- Landing foot under each rotor pod of a 124 g toy quadcopter; it also closes the pod from below over a turning gear wheel.
- Datum: rotor axis, x toward the body, z up from the ground.
- Pod housing: 25.4 mm outside diameter, lower edge at z = 20.4. Three barbs at 116°, 180° and 244° from +x, 3.8 mm wide and 0.55 mm proud, with flat tops at z = 22.9.
- Arm: 12.4 mm wide at most, underside at z = 20.3, with a 1.1 mm pilot hole upward at x = 13 for a 1.4 × 5 mm tapping screw.
- Wheel: its hub and shaft end reach down to z = 19.25 at rest.
- Load: 19 N upward in a flat landing from 10 cm, with about 3 mm of give wanted.
- One version for all corners; 120,000 a year.

Give and toughness in one piece point to nylon, moulded in PA6. A curved hook, 5.8 mm wide at its root, and 4.75 mm wide and 1.4 mm thick at the sole, runs from the bowl's outer side to the ground. A zigzag 1.1 mm thick and 3.8 mm wide stands inside it, so both bend together. Whether they give 3 mm at 19 N is to be tested.

The bowl's floor lies at z = 17.9 under the shaft, 1.35 mm clear. A shelf at z = 20.3 passes the landing to the housing's edge, and a loop bears on the arm's underside.

Three windows snap over the barbs. A screw in the loop, reached through a 2.9 mm hole, bites 3.8 mm into the arm and stops the foot from being torn off.

The mould parts in the plane of the hook, which frees the spring without slides. The two side windows are cut along that draw; the third, the bowl and the screw hole need slides.

The part in FreeCAD (millimetres):

```python
"""Foot. Three windows snap over the housing's barbs, and a screw in its loop holds it to the arm."""

import math
import FreeCAD as App
import Part
from FreeCAD import Vector

DRAFT = 0.8
PLAY = 0.1
SMALL_CLEAR_D = 1.6
ARM_HALF = 6.2
POD_R = 12.7
ARM_BOTTOM = 20.3
CATCHES = (116, 180, 244)
CATCH_OUT = 0.55
CATCH_Z = (21.5, 22.9)
BOWL_R, BOWL_Z, BOWL_BOTTOM_R, BOWL_LOW_Z, BOWL_HIGH_Z = 13.75, 17.2, 11.6, 22.2, 25.2
CATCH_WINDOW = 4.3
TAB, TAB_W = [(7, 17.4), (12.9, 16.2), (14.9, 17), (15.8, 18.6), (15.8, ARM_BOTTOM), (7, ARM_BOTTOM)], 5.9  # a loop under the arm
TAB_WINDOW, FOOT_SCREW_X, FOOT_SCREW_Z = [(11.3, 17.5), (13.9, 17.5), (14.7, 18.4), (14.7, 19.1), (11.3, 19.1)], 13, 19.1
BOWL_WALL, ACCESS_D = 1.0, 2.9
HOOK = [(-13.55, 20.4), (-8.5, 6), (4, 0)]  # outside of the landing hook: root, belly, sole
HOOK_T, HOOK_W, TOE_W, TOE_X = 1.4, 5.8, 4.6, 6.6
HOOK_RIB, HOOK_RIB_BACK = [(-10.1, 17.6), (-7.1, 8.3), (-2, 3)], [(-12.6, 17.6), (-8, 6.5), (-2, 2.1)]  # inside the hook
HOOK_RIB_W, TOE_WEB = 1.3, [(-0.8, 1.6), (3, 0.8), (3, 3.6)]  # under the spring
ZIGZAG = [(5.8, 17.8), (5.8, 15.2), (2.9, 11.6), (10.3, 6.8), (-1.2, 1.9)]
ZIGZAG_T, ZIGZAG_W, ZIGZAG_R = 1.1, 3.8, 1.5


def xz(point):
    return Vector(point[0], 0, point[1])


def polyline(*points):
    return Part.makePolygon([xz(p) for p in points]).Edges


def arc(a, b, c):
    return Part.Arc(xz(a), xz(b), xz(c)).toShape()


def outline(points):
    """A face of a polygon on the XZ plane."""
    return Part.Face(Part.Wire(polyline(*points, points[0])))


def slab(face, half):
    """A face on the XZ plane, extruded both ways."""
    return face.translated(Vector(0, -half, 0)).extrude(Vector(0, 2 * half, 0))


def turned(face):
    return face.revolve(Vector(0, 0, 0), Vector(0, 0, 1), 360)


def lean(height):
    return height * math.tan(math.radians(DRAFT))


def polar(r, angle):
    return r * math.cos(math.radians(angle)), r * math.sin(math.radians(angle))


def strip_side(points, r, out):
    """Left side of a strip along a polyline with rounded corners."""
    path = [xz(p) for p in points]
    along = [(b - a).normalize() for a, b in zip(path, path[1:])]
    left = [Vector(-d.z, 0, d.x) for d in along]
    edges, start = [], path[0] + left[0] * out
    for i, corner in enumerate(path[1:-1]):
        turn = 1 if left[i].dot(along[i + 1]) > 0 else -1
        setback = r * math.tan(along[i].getAngle(along[i + 1]) / 2)
        a = corner - along[i] * setback
        b = corner + along[i + 1] * setback
        centre = a + left[i] * (turn * r)
        middle = centre + (corner - centre).normalize() * (r - turn * out)
        a, b = a + left[i] * out, b + left[i + 1] * out
        edges += [Part.LineSegment(start, a).toShape(), Part.Arc(a, middle, b).toShape()]
        start = b
    edges.append(Part.LineSegment(start, path[-1] + left[-1] * out).toShape())
    return edges


def strip(points, r, thickness):
    """A face of even thickness along a polyline with rounded corners."""
    there = strip_side(points, r, thickness / 2)
    back = strip_side(points[::-1], r, thickness / 2)
    end = Part.makeLine(there[-1].Vertexes[-1].Point, back[0].Vertexes[0].Point)
    close = Part.makeLine(back[-1].Vertexes[-1].Point, there[0].Vertexes[0].Point)
    return Part.Face(Part.Wire([*there, end, *back, close]))


def bowl_room():
    """Inside of the foot's bowl, which covers the wheel. Its shelf passes a landing to the housing and the arm."""
    bore, floor = POD_R + 0.15, BOWL_Z + BOWL_WALL
    profile = [(0, floor - 0.3), (BOWL_BOTTOM_R - 0.4, floor), (bore - 0.9, ARM_BOTTOM), (bore, ARM_BOTTOM), (bore + lean(CATCH_Z[1] - ARM_BOTTOM), CATCH_Z[1]), (bore + 0.2, BOWL_HIGH_Z), (0, BOWL_HIGH_Z)]
    x = TAB_WINDOW[0][0] - BOWL_WALL
    wall = outline([(x - lean(ARM_BOTTOM - BOWL_Z), BOWL_Z), (BOWL_R, BOWL_Z), (BOWL_R, ARM_BOTTOM), (x, ARM_BOTTOM)])
    return turned(outline(profile)).cut(slab(wall, BOWL_R))  # wall behind the loop


def bowl_trim():
    """What is taken off the bowl's rim: it stands high only on the side away from the arm."""
    rim = slab(outline([(-4.2, BOWL_HIGH_Z), (-3, BOWL_HIGH_Z - 0.6), (-2, BOWL_LOW_Z + 0.7), (-0.8, BOWL_LOW_Z), (2 * BOWL_R, BOWL_LOW_Z), (2 * BOWL_R, BOWL_HIGH_Z)]), BOWL_R + 1)
    half = ARM_HALF + PLAY
    arm = Part.makeBox(2 * BOWL_R, 2 * half, BOWL_LOW_Z - ARM_BOTTOM, Vector(0, -half, ARM_BOTTOM))
    return rim.fuse(arm)


root, belly, sole = HOOK

# landing hook
inner_root, inner_sole = (root[0] + 1.2 * HOOK_T, root[1]), (sole[0], HOOK_T)
hook = Part.Face(Part.Wire([
    arc(root, belly, sole),
    *polyline(sole, (TOE_X, 0.15), (TOE_X, HOOK_T), inner_sole),
    arc(inner_sole, (belly[0] + 0.75 * HOOK_T, belly[1] + 0.75 * HOOK_T), inner_root),
    *polyline(inner_root, root),
]))
foot = slab(hook, HOOK_W / 2)

# it narrows to a round toe
corners = [(-BOWL_R, -HOOK_W / 2), (TOE_X, -TOE_W / 2), (TOE_X, TOE_W / 2), (-BOWL_R, HOOK_W / 2)]
toe = Part.Face(Part.makePolygon([Vector(x, y, 0) for x, y in [*corners, corners[0]]])).extrude(Vector(0, 0, root[1]))
toe_edges = [e for e in toe.Edges if e.BoundBox.XMin > TOE_X - 0.01 and e.BoundBox.ZLength > 1]
toe = toe.makeFillet(TOE_W / 2 - 0.2, toe_edges)
foot = foot.common(toe.common(Part.makeCylinder(BOWL_R - 0.2, root[1])))

# rib inside the hook, and web under the spring
rib = Part.Face(Part.Wire([
    arc(*HOOK_RIB),
    *polyline(HOOK_RIB[-1], HOOK_RIB_BACK[-1]),
    arc(*HOOK_RIB_BACK[::-1]),
    *polyline(HOOK_RIB_BACK[0], HOOK_RIB[0]),
]))
foot = foot.fuse(slab(rib, HOOK_RIB_W / 2))
foot = foot.fuse(slab(outline(TOE_WEB), HOOK_RIB_W / 2))

# zigzag spring
foot = foot.fuse(slab(strip(ZIGZAG, ZIGZAG_R, ZIGZAG_T), ZIGZAG_W / 2))

bowl = turned(outline([(0, BOWL_Z - 0.3), (BOWL_BOTTOM_R, BOWL_Z), (BOWL_R - 0.6, BOWL_Z + 2), (BOWL_R, ARM_BOTTOM + 0.7), (BOWL_R, BOWL_HIGH_Z), (0, BOWL_HIGH_Z)]))
foot = foot.fuse(bowl)
foot = foot.fuse(slab(outline(TAB), TAB_W / 2)).removeSplitter()
foot = foot.cut(bowl_room())
foot = foot.cut(bowl_trim())

# windows for the barbs
low, high, x = CATCH_Z[0] - PLAY, CATCH_Z[1], polar(POD_R + CATCH_OUT / 2, CATCHES[0])[0]
foot = foot.cut(Part.makeBox(CATCH_WINDOW, 2 * BOWL_R, high - low, Vector(x - CATCH_WINDOW / 2, -BOWL_R, low)))
foot = foot.cut(Part.makeBox(BOWL_R + 1, CATCH_WINDOW, high - low, Vector(-BOWL_R - 1, -CATCH_WINDOW / 2, low)))

foot = foot.cut(slab(outline(TAB_WINDOW), BOWL_R))
screw = Vector(FOOT_SCREW_X, 0, FOOT_SCREW_Z)
foot = foot.cut(Part.makeCylinder(ACCESS_D / 2, BOWL_R, screw - Vector(0, 0, BOWL_R)))
foot = foot.cut(Part.makeCylinder(SMALL_CLEAR_D / 2, ARM_BOTTOM - FOOT_SCREW_Z, screw))

result = foot.removeSplitter()
Part.show(result)
```
